A 9 kg battery pack, 190 wide, 270 long and 125 mm high, lies in the base of an indoor robot and is drawn out to the rear by its handle. Give it a floor to slide on and something that keeps it straight.

Measure from the pack's centre in plan and from the top of the robot's bottom plate. The rear hatch's lower edge is 1 mm above the plate, and the pack must pass over it without lifting. A bracket holds each end of the pack. Their feet reach 171 mm fore and aft of the centre, and their screws go down into M4 threads in the plate at x = ±24, y = ±158.

Pillars leave 204 mm of width; lengthwise there are 184 mm each way. The robot brakes at 1.7 m/s², about 15 N from the pack. One per robot, 60 a year.

A plain channel does both jobs. It is laser cut from 2 mm DC01, folded twice and zinc plated, because a sliding pack would soon scrape off paint.

The thickness puts the floor 2 mm above the plate and so 1 mm above the hatch's edge, and the pack slides out without catching. Both ends are open.

Inside the channel measures 194 mm, which gives the pack 2 mm of play on each side. Outside it is 198 mm and passes between the pillars with 3 mm a side. The walls are 45 mm high, enough to steer a 125 mm pack while leaving most of its sides free.

At 346 mm the floor runs 2 mm past the brackets' feet, so these stand flat on it. Four 4.5 mm holes let the brackets' own screws clamp the tray to the plate; it needs no others.

The part in build123d (millimetres):

```python
"""Battery tray."""

from build123d import *

CLEARANCE = {3: 3.4, 4: 4.5, 5: 5.5, 6: 6.6, 8: 9}
BATTERY_TRAY = (194, 346, 45)
BATTERY_T = 2
BATTERY_SCREWS = (24, 158)
Z = Vector(0, 0, 1)
CUT, STANDING = Mode.SUBTRACT, (Align.CENTER, Align.CENTER, Align.MIN)


def at(point, way=Z, across=None):
    """A place at a point, with its z along way."""
    return Location(Plane(point, x_dir=across, z_dir=way))


def four(x, y, *rest):
    return [(x, y, *rest), (-x, y, *rest), (x, -y, *rest), (-x, -y, *rest)]


def rounds(d, starts, way, length, mode=Mode.ADD):
    with Locations(*[at(p, way) for p in starts]):
        Cylinder(d / 2, length, align=STANDING, mode=mode)


def bores(d, starts, way, depth):
    rounds(d, starts, way, depth, CUT)


def bent(points, t):
    """The section of a bent strip: one face runs through the points, the metal lies to its left, the inside radius is t."""
    line = [Vector(*p) for p in points]
    ways = [(b - a).normalized() for a, b in zip(line, line[1:])]
    lefts = [Z.cross(way) for way in ways]
    other = [line[0] + lefts[0] * t, *(p + (m + n) * (t / (1 + m.dot(n))) for p, m, n in zip(line[1:], lefts, lefts[1:])), line[-1] + lefts[-1] * t]
    with BuildSketch() as sketch:
        Polygon(*line, *reversed(other), align=None)
        for p, q, a, b in zip(line[1:], other[1:], ways, ways[1:]):
            inner, outer = (q, p) if a.cross(b).Z > 0 else (p, q)
            fillet(sketch.vertices().sort_by_distance(inner)[0], t)
            fillet(sketch.vertices().sort_by_distance(outer)[0], 2 * t)
    return sketch.sketch


half, t = BATTERY_TRAY[0] / 2 + BATTERY_T, BATTERY_T
with BuildPart() as tray:
    extrude(Plane.XZ * bent([(-half, BATTERY_TRAY[2]), (-half, 0), (half, 0), (half, BATTERY_TRAY[2])], t), BATTERY_TRAY[1] / 2, both=True)
    bores(CLEARANCE[4], four(*BATTERY_SCREWS, 0), Z, t)

result = tray.part
```
